We need the upright wall that parts an oven's electrical bay from its hot side. Datum: x from the cabinet's left wall, y back from its face, z up from the bench. The bay's equipment seats at x = 161; insulation starts at x = 176. The wall joins the steel front frame (y = 1.5), rear panel (y = 499), floor (z = 24.5) and roof (z = 534). Under the roof, the frame's edge flange reaches back to y = 45 and the rear panel's forward to y = 485; neither hangs below z = 533. The floor's rear edge turns up to z = 38 from y = 497.5. A beam on the floor, y 363 to 424, butts on the hot face from x = 162 and brings about 110 N.

Grommets for 16 mm holes sit at (y, z) 459.5, 421 and 459.5, 131; for 12 mm holes at 460 and z 101, 250, 375. M4 screws enter from the bay at 280, 236; 280, 334; and 350, 150. The hot side is out of reach later. 1,200 a year.

This is a large flat wall with light loads, so I cut it from 1 mm DC01 and fold it; it is welded in and coated with the cabinet. Top and bottom get 15 mm flanges, which lap on roof and floor for welding. They turn toward the bay, because on the hot side the lower one would run into the beam.

The flanges run only from y = 50 to 480, clear of the frame's and rear panel's own flanges. Beyond them the plain web runs on to y = 1.5 and 499, but stops at z = 532 to pass under those flanges. A notch at the lower rear corner, 5 mm deep and up to z = 39.5, clears the floor's upturned edge.

The three M4 places are 5.4 mm holes for clinch nuts pressed in from the hot side, since nobody can hold a nut there once the chamber is in. The five grommet holes are cut in the same laser pass.

The model, in build123d:

```python
"""Partition."""

from build123d import *

CLINCH = {3: (4.2, 6.3, 1.5), 4: (5.4, 7.9, 2), 5: (6.4, 8.7, 2)}  # hole, body, height
DEPTH = 500
HEIGHT = 535
FOOT_H = 23
SHELL_T = 1
FRAME_T = 1.5
BASE_T = 1.5
FLOOR_Z = FOOT_H + BASE_T
FRAME_DEPTH = 45
FLANGE = 15
PARTITION_X = 161  # its face toward the electrical bay
MID_Z = 276
ROOM_D = 370
ROOM_H = 345
WALL = 2.5
OUT_H = ROOM_H + 2 * WALL
MOUTH_Y = -9
BACK_Y = MOUTH_Y + ROOM_D
BACK_OUT = BACK_Y + WALL
STUB_L = 73
PUMP_PORT = (257, 421)
VENT_PORT = (257, 131)
PORTS = (PUMP_PORT, VENT_PORT)
STUB_END = BACK_OUT + STUB_L
LEAD_Z = MID_Z - OUT_H / 2
R14_STAND = 3
ELBOW_RISE = 20
ELBOW_Y = STUB_END + R14_STAND
PIPE_Y = ELBOW_Y + ELBOW_RISE
PIPE_GROMMET = 16
PIPE_GROMMETS = [(PIPE_Y, z) for x, z in PORTS]
SINK_Y = 280
SINK_Z = 285
SINK_SCREW_PITCH = 98
PORCELAIN_Y = 350
PORCELAIN_Z = 150
SIGNAL_Z = 375
CAPILLARY_Z = 250
GROMMET_Y = 460
GROMMET = 12
GROMMETS = [(GROMMET_Y, z) for z in (LEAD_Z, CAPILLARY_Z, SIGNAL_Z)]
CUT = Mode.SUBTRACT


def pair(middle, pitch):
    return middle - pitch / 2, middle + pitch / 2


def block(xs, ys, zs):
    """A box between two values on each axis."""
    return Solid.make_box(*(abs(b - a) for a, b in (xs, ys, zs)), Plane((min(xs), min(ys), min(zs))))


def bent(plane, points, t, radius=None):
    """Section of bent sheet that lies to the left of the line through the points; the inside radius is t unless given."""
    radius = radius or t
    line = [Vector(*p) for p in points]
    ways = [(b - a).normalized() for a, b in zip(line, line[1:])]
    lefts = [Vector(-w.Y, w.X) for w in ways]
    other = [line[0] + lefts[0] * t, *(p + (a + b) * (t / (1 + a.dot(b))) for p, a, b in zip(line[1:], lefts, lefts[1:])), line[-1] + lefts[-1] * t]
    with BuildSketch(plane) as section:
        Polygon(*line, *other[::-1], align=None)
        for k in range(1, len(line) - 1):
            inner, outer = (other[k], line[k]) if ways[k - 1].cross(ways[k]).Z > 0 else (line[k], other[k])
            fillet(section.vertices().sort_by_distance(inner)[0], radius)
            fillet(section.vertices().sort_by_distance(outer)[0], radius + t)
    return section.sketch


PARTITION_SCREWS = [*((SINK_Y, z) for z in pair(SINK_Z, SINK_SCREW_PITCH)), (PORCELAIN_Y, PORCELAIN_Z)]

hot, floor, roof = PARTITION_X + SHELL_T, FLOOR_Z, HEIGHT - SHELL_T
start, end = FRAME_DEPTH + 5, DEPTH - FLANGE - 5
with BuildPart() as partition:
    extrude(bent(Plane.XZ.offset(-end), [(hot - FLANGE, floor), (hot, floor), (hot, roof), (hot - FLANGE, roof)], SHELL_T), end - start)
    add(block((PARTITION_X, hot), (FRAME_T, DEPTH - SHELL_T), (floor + 2 * SHELL_T, roof - 2 * SHELL_T)))
    add(block((PARTITION_X, hot), (DEPTH - 6, DEPTH), (floor, floor + FLANGE)), mode=CUT)  # clears the base's rear flange
    with BuildSketch(Plane.YZ.offset(PARTITION_X)):
        with Locations(*PIPE_GROMMETS):
            Circle(PIPE_GROMMET / 2)
        with Locations(*GROMMETS):
            Circle(GROMMET / 2)
        with Locations(*PARTITION_SCREWS):
            Circle(CLINCH[4][0] / 2)
    extrude(amount=SHELL_T, mode=CUT)

result = partition.part
```
